The clear hood of a benchtop robot has an upright at the corner between its front pane and its door. It stands on the base, whose top is the datum for heights, with two M4 screws from below, 11 mm apart in line with the front pane. It carries the top bar, whose underside is at 546 mm, through a plate behind the joint with two M3 screws 10 mm apart, 10 mm below it. A thumb screw M4 holds the front pane at 252 mm. On the door's side sit a catch magnet of 6 x 3 mm at 90 mm and a door switch of 6 x 10 mm at 28 mm; on the pane's side there is an equal switch at 58 mm. Each switch has a 2.4 mm lead that must leave into the hood. Loads are small: the lid's rest and the closing door. Make 60 a year.

Little force acts here, so the fittings set the section. The door switch goes in across the width and the pane switch through the depth. Each is 10 mm long and needs a way out for its lead, so the shallow side has to be more than 10 mm: 12 leaves a 2 mm floor with a 4 mm hole. The other side is 22 mm, which takes the two foot screws side by side.

Strips 22 mm wide, sawn from 12 mm plate of 6061, have this section. One is cut to 546 mm, drilled and tapped in a jig, and anodised black.

The switch bores are 6.1 mm, for gluing. The door switch leaves about 3 mm of metal on both sides, the post's weakest place, and enough for a door that only rests against it. The magnet's pocket is 3 mm deep, so the magnet ends flush and the door closes flat.

CAD program (CadQuery, mm):

```python
"""Near post. Heights (z) count from the bench, 20 below the base's top."""

import cadquery as cq

PX = (1, 0, 0)
NX = (-1, 0, 0)
PY = (0, 1, 0)
PZ = (0, 0, 1)
PITCH = {2.5: 0.45, 3: 0.5, 4: 0.7, 5: 0.8, 6: 1, 6.35: 0.907, 10: 1}  # 6.35: 1/4-28 flat-bottom fluid port; 10: M10 x 1
LENGTH = 620
DECK = 20
FRAME_X, POST_W = (-320, -308), 22
GUSSET_Z = 566
POST_Y_MID = (POST_W / 2, LENGTH - POST_W / 2)
FRAME_MID = sum(FRAME_X) / 2
POST_FEET = [(FRAME_MID, y + s * 5.5) for y in POST_Y_MID for s in (-1, 1)]
THUMB_Z = 272
FRAME_PLATE_HOLES = (10, 20)
FRAME_PLATE_SCREWS = [(y + a * FRAME_PLATE_HOLES[0] / 2, GUSSET_Z + b * FRAME_PLATE_HOLES[1] / 2) for y in POST_Y_MID for a in (-1, 1) for b in (-1, 1)]
CATCH = (FRAME_MID, 110)
DOOR_SWITCH = (FRAME_MID, 48)
REED_L = 10
PANE_SWITCH = (POST_Y_MID[0], 78)


def on_x(x, points):
    return [(x, y, z) for y, z in points]


def on_y(y, points):
    return [(x, y, z) for x, z in points]


def turned(profile):
    """A solid of revolution about z from its half section."""
    return cq.Workplane("XZ").polyline(profile).close().revolve(360, (0, 0, 0), (0, 1, 0))


def block(x, y, z):
    """A box between limits."""
    return cq.Workplane("XY").box(x[1] - x[0], y[1] - y[0], z[1] - z[0], centered=False).translate((x[0], y[0], z[0]))


def bore(body, points, way, steps):
    """Holes of the half section (radius, depth)."""
    tool = turned([(0, 0), *steps, *([(0, steps[-1][1])] if steps[-1][0] else [])]).val()
    for p in points:
        body = body.cut(cq.Workplane(obj=tool.moved(cq.Plane(origin=p, normal=way).location)))
    return body


def drill(body, points, way, d, depth):
    return bore(body, points, way, [(d / 2, 0), (d / 2, depth)])


def tap(body, points, way, m, depth):
    """Blind tapped holes: the core hole goes three pitches deeper and ends in the drill's point."""
    core, end = (m - PITCH[m]) / 2, depth + 3 * PITCH[m]
    return bore(body, points, way, [(m / 2, 0), (m / 2, depth), (core, depth), (core, end), (0, end + 0.6 * core)])


def post(y):
    bar = block(FRAME_X, (y - POST_W / 2, y + POST_W / 2), (DECK, GUSSET_Z))
    bar = tap(bar, [(x, v, DECK) for x, v in POST_FEET if abs(v - y) < POST_W], PZ, 4, 15)
    bar = tap(bar, [(FRAME_X[1], v, z) for v, z in FRAME_PLATE_SCREWS if abs(v - y) < POST_W and z < GUSSET_Z], NX, 3, 7.5)
    return drill(bar, [(FRAME_X[0], y, THUMB_Z)], PX, 4, FRAME_X[1] - FRAME_X[0])


bar = post(POST_Y_MID[0])
bar = drill(bar, on_y(0, [CATCH]), PY, 6.1, 3)
bar = bore(bar, on_y(0, [DOOR_SWITCH]), PY, [(3.05, 0), (3.05, REED_L), (2, REED_L + 0.63), (2, POST_W)])
bar = bore(bar, on_x(FRAME_X[0], [PANE_SWITCH]), PX, [(3.05, 0), (3.05, REED_L), (2, REED_L + 0.63), (2, FRAME_X[1] - FRAME_X[0])])

result = bar
```
